Body of a small air-driven slide: cylinder, guide block and mounting base in one. Distances run from the front face; heights from the underside.

- Piston on the middle plane, 17 mm up: 20 mm bore, swept from 21 to 128 mm.
- End caps stepped 22 to 21 mm, behind DIN 472 22 x 1 circlips with outer faces at 6 and 139.5 mm. Cap O-rings at 9.7 to 11.7 and 133.8 to 135.8 mm.
- Guide rods, 14 mm, 58 mm apart and level with the piston, leaving at the rear. Bushes 20 x 20 mm from 0, 18 x 14 mm from 51 mm.
- Six mounting screws at 26, 66 and 106 mm, rows 30 mm apart: M5 from above, M6 and 9 mm sleeves below.
- One side: M5, 7 mm sleeves, same distances, rows 27 mm apart. Other side: two M5 air fittings.
- Top: two type 8 T-slot switches.
- 10 bar; 1,150 N on either circlip.
- Room: 95 x 40 mm.
- 5,000 a year.

Slots and outline are the same along the whole length, and 5,000 bodies of 141 mm use 705 m of profile. That suits an extrusion in 6063, machined on six sides, honed in the piston bore and anodised.

The air has to cross a guide bore. A 3 mm drilling, 29.5 mm up, clears the 20 mm bush seat by 1 mm. It meets a 4 mm upright drilling 12 mm off the middle, closed by a 4.5 mm ball whose seat is about 2.4 mm clear of the switch slot. This opens into the 21 mm cap seat, inside the O-ring.

Each step from 22 to 21 to 20 mm has a 20° cone, so O-ring and piston seal enter without being cut.

The mounting holes are 5.1 mm: an M5 screw passes, and the lower part is tapped M6. They run between piston and guide bores, with over 2 mm of wall on each side.

The part in CadQuery (millimetres):

```python
"""Housing."""

from math import tan, radians
import cadquery as cq

BORE = 20
AXIS_Z = 17
GUIDE_PITCH = 58
GUIDE_D = 14
ANODISE_ROOM = 0.01
LEAD_IN, SMALL_LEAD_IN = 0.4, 0.2
EDGE = 0.3
M5 = (5, 0.8, 4.2)
M6 = (6, 1, 5)
TAP_ROOM = 2.5  # drilled beyond a blind thread
LENGTH, WIDTH, HEIGHT = 141, 83, 36
CORNER_R = 0.8
SLOT_PITCH = 8.2  # two T-slots for type 8 proximity switches
SLOT_MOUTH, SLOT_LIP, SLOT_LIP_R = 5.4, 1, 0.4
SLOT_WIDTH, SLOT_FLARE = 6.5, 2
SLOT_DEPTH, SLOT_R = 6, 1.2
GUIDE_CORE = 16  # guide bores behind the bushes
MOUNT_FIRST, MOUNT_PITCH, MOUNT_COUNT, MOUNT_ROWS = 26, 40, 3, 30
MOUNT_CBORE = 9  # for ISO 4762 M5 screws
MOUNT_CBORE_DEPTH = 5.7
MOUNT_HOLE = 5.1  # core of the M6 thread, which an M5 screw passes
MOUNT_THREAD = 12  # M6 from the underside
SLEEVE_D, SLEEVE_DEPTH = 9, 2.1  # H7 seats for 9 mm centring sleeves
SIDE_ROWS, SIDE_THREAD = 27, 8  # M5 holes in the far side
SIDE_SLEEVE_D, SIDE_SLEEVE_DEPTH = 7, 1.6  # H7 seats for 7 mm centring sleeves
MOUNT_SEAT_D, SIDE_SEAT_D = SLEEVE_D + ANODISE_ROOM, SIDE_SLEEVE_D + ANODISE_ROOM
MOUNT_XS = [MOUNT_FIRST + k * MOUNT_PITCH for k in range(MOUNT_COUNT)]
MOUNT_YS = (-MOUNT_ROWS / 2, MOUNT_ROWS / 2)
SIDE_ZS = ((HEIGHT - SIDE_ROWS) / 2, (HEIGHT + SIDE_ROWS) / 2)
GUIDE_YS = (-GUIDE_PITCH / 2, GUIDE_PITCH / 2)
PORT_XS = (14.5, 131.5)  # for ISO 16030 M5 fittings: the front one pulls back, the rear one pushes out
PORT_Z = 29.5
PORT_THREAD = 5.5
CROSS_D = 3  # level drilling from the port, over the guide bore
RISER_Y = -12
RISER_D, RISER_DEPTH = 4, 22.5  # upright drilling that breaks into the cap's seat
BALL_SEAT_D, BALL_SEAT_DEPTH = 4.47, 3.4
MOUTH_D = 22
CLIP_D, CLIP_T, CLIP_GROOVE_W = 23, 1, 1.1
FRONT_CLIP_DEPTH = 6
REAR_CLIP_DEPTH = 1.5
CAP_HEAD = 1  # a cap's length in the mouth
CAP_END_PLAY = 0.3  # lets the circlip spring in; the air holds each cap against its circlip
SEAT_D, SEAT_PAST_PORT = 21, 1  # its inner end is the air gallery round the cap's spigot
CONE_ANGLE = 20  # ISO 3601-2 lead-in, from mouth to seat and from seat to bore
SEAT_CONE_L = (MOUTH_D - SEAT_D) / 2 / tan(radians(CONE_ANGLE))
BORE_CONE_L = (SEAT_D - BORE) / 2 / tan(radians(CONE_ANGLE))
FRONT_END = (FRONT_CLIP_DEPTH, FRONT_CLIP_DEPTH + CLIP_T + CAP_HEAD + CAP_END_PLAY, PORT_XS[0] + SEAT_PAST_PORT)
REAR_END = (REAR_CLIP_DEPTH, REAR_CLIP_DEPTH + CLIP_T + CAP_HEAD + CAP_END_PLAY, LENGTH - PORT_XS[1] + SEAT_PAST_PORT)
FRONT_BUSH = (GUIDE_D, 20, 20)
INNER_BUSH = (GUIDE_D, 18, 14)  # ISO 2795, thin wall: it passes the front bush's seat without scoring it
INNER_BUSH_X = 51
PASSAGE_D = 18.5  # between the two bushes of a guide rod

# Workplanes on the outer faces, each with its normal pointing out of the housing
FRONT = cq.Workplane("ZY", origin=(0, 0, AXIS_Z))
REAR = cq.Workplane("YZ", origin=(LENGTH, 0, AXIS_Z))
TOP = cq.Workplane("XY", origin=(0, 0, HEIGHT))
UNDERSIDE = cq.Workplane("YX")
FAR_SIDE = cq.Workplane("ZX", origin=(0, WIDTH / 2, 0))
PORT_SIDE = cq.Workplane("XZ", origin=(0, -WIDTH / 2, 0))


def turned(*profile):
    """A round cutter below its origin, from the diameter and depth at each corner of its profile."""
    points = [(0, 0), *[(d / 2, -depth) for d, depth in profile], (0, -profile[-1][1])]
    return cq.Workplane("XZ").polyline(points).close().revolve(360, (0, 0), (0, 1)).val()


def chamfered_hole(d, depth, lead_in, *steps):
    """A cutter for a hole with a lead-in, and narrower steps (diameter, depth from the face) behind it."""
    profile = [(d + 2 * lead_in, 0), (d, lead_in), (d, depth)]
    for step_d, step_depth in steps:
        profile += [(step_d, profile[-1][1]), (step_d, step_depth)]
    return turned(*profile)


def placed(cutter, face, points):
    return face.pushPoints(points).eachpoint(lambda loc: cutter.moved(loc), True)


def section_corners():
    """The housing's outline round both sensor slots: y, z and the radius of each corner."""
    flank = [(SLOT_MOUTH / 2, 0, SLOT_LIP_R), (SLOT_MOUTH / 2, SLOT_LIP, SLOT_LIP_R), (SLOT_WIDTH / 2, SLOT_FLARE, SLOT_R), (SLOT_WIDTH / 2, SLOT_DEPTH, SLOT_R)]
    slot = flank + [(-y, down, r) for y, down, r in reversed(flank)]
    slots = [(side * SLOT_PITCH / 2 + y, HEIGHT - down, r) for side in (1, -1) for y, down, r in slot]
    return [(-WIDTH / 2, 0, CORNER_R), (WIDTH / 2, 0, CORNER_R), (WIDTH / 2, HEIGHT, CORNER_R), *slots, (-WIDTH / 2, HEIGHT, CORNER_R)]


housing = (
    cq.Workplane("YZ")
    .polyline([(y, z) for y, z, r in section_corners()])
    .close()
    .pushPoints([(0, AXIS_Z)])
    .circle(BORE / 2)
    .pushPoints([(y, AXIS_Z) for y in GUIDE_YS])
    .circle(GUIDE_CORE / 2)
    .extrude(LENGTH)
)
for radius in (CORNER_R, SLOT_LIP_R, SLOT_R):
    edges = [
        housing.edges(cq.selectors.NearestToPointSelector((LENGTH / 2, y, z))).val()
        for y, z, r in section_corners()
        if r == radius
    ]
    housing = housing.newObject(edges).fillet(radius)

# Both ends of the piston bore: mouth, circlip groove, cap seat, and a lead-in cone at each step
for face, (clip, mouth, seat) in ((FRONT, FRONT_END), (REAR, REAR_END)):
    cap_seat = turned(
        (MOUTH_D + 2 * LEAD_IN, 0),
        (MOUTH_D, LEAD_IN),
        (MOUTH_D, clip),
        (CLIP_D, clip),
        (CLIP_D, clip + CLIP_GROOVE_W),
        (MOUTH_D, clip + CLIP_GROOVE_W),
        (MOUTH_D, mouth),
        (SEAT_D, mouth + SEAT_CONE_L),
        (SEAT_D, seat),
        (BORE, seat + BORE_CONE_L),
    )
    housing = housing.cut(placed(cap_seat, face, [(0, 0)]))

# Stepped seats of the guide bushes
bush_seats = turned(
    (FRONT_BUSH[1] + 2 * EDGE, 0),
    (FRONT_BUSH[1], EDGE),
    (FRONT_BUSH[1], FRONT_BUSH[2]),
    (PASSAGE_D, FRONT_BUSH[2]),
    (PASSAGE_D, INNER_BUSH_X - (PASSAGE_D - INNER_BUSH[1]) / 2),
    (INNER_BUSH[1], INNER_BUSH_X),
    (INNER_BUSH[1], INNER_BUSH_X + INNER_BUSH[2]),
)
housing = housing.cut(placed(bush_seats, FRONT, [(0, y) for y in GUIDE_YS]))
guide_lead_in = turned((GUIDE_CORE + 2 * LEAD_IN, 0), (GUIDE_CORE, LEAD_IN))
housing = housing.cut(placed(guide_lead_in, REAR, [(y, 0) for y in GUIDE_YS]))

# Mounting holes: counterbored from the top, tapped from the underside
mount_hole = chamfered_hole(MOUNT_CBORE, MOUNT_CBORE_DEPTH, SMALL_LEAD_IN, (MOUNT_HOLE, HEIGHT))
housing = housing.cut(placed(mount_hole, TOP, [(x, y) for x in MOUNT_XS for y in MOUNT_YS]))
mount_thread = chamfered_hole(MOUNT_SEAT_D, SLEEVE_DEPTH, SMALL_LEAD_IN, (M6[0], SLEEVE_DEPTH + MOUNT_THREAD))
housing = housing.cut(placed(mount_thread, UNDERSIDE, [(y, x) for x in MOUNT_XS for y in MOUNT_YS]))

# Side mounting holes
side_hole = chamfered_hole(
    SIDE_SEAT_D,
    SIDE_SLEEVE_DEPTH,
    SMALL_LEAD_IN,
    (M5[0], SIDE_SLEEVE_DEPTH + SIDE_THREAD),
    (M5[2], SIDE_SLEEVE_DEPTH + SIDE_THREAD + TAP_ROOM),
)
housing = housing.cut(placed(side_hole, FAR_SIDE, [(z, x) for x in MOUNT_XS for z in SIDE_ZS]))

# Ports with their level drillings, and the upright drillings under the balls
port = chamfered_hole(
    M5[0],
    PORT_THREAD,
    SMALL_LEAD_IN,
    (M5[2], PORT_THREAD + TAP_ROOM),
    (CROSS_D, WIDTH / 2 + RISER_Y),
)
housing = housing.cut(placed(port, PORT_SIDE, [(x, PORT_Z) for x in PORT_XS]))
riser = chamfered_hole(BALL_SEAT_D, BALL_SEAT_DEPTH, EDGE, (RISER_D, RISER_DEPTH))
housing = housing.cut(placed(riser, TOP, [(x, RISER_Y) for x in PORT_XS]))

result = housing
```
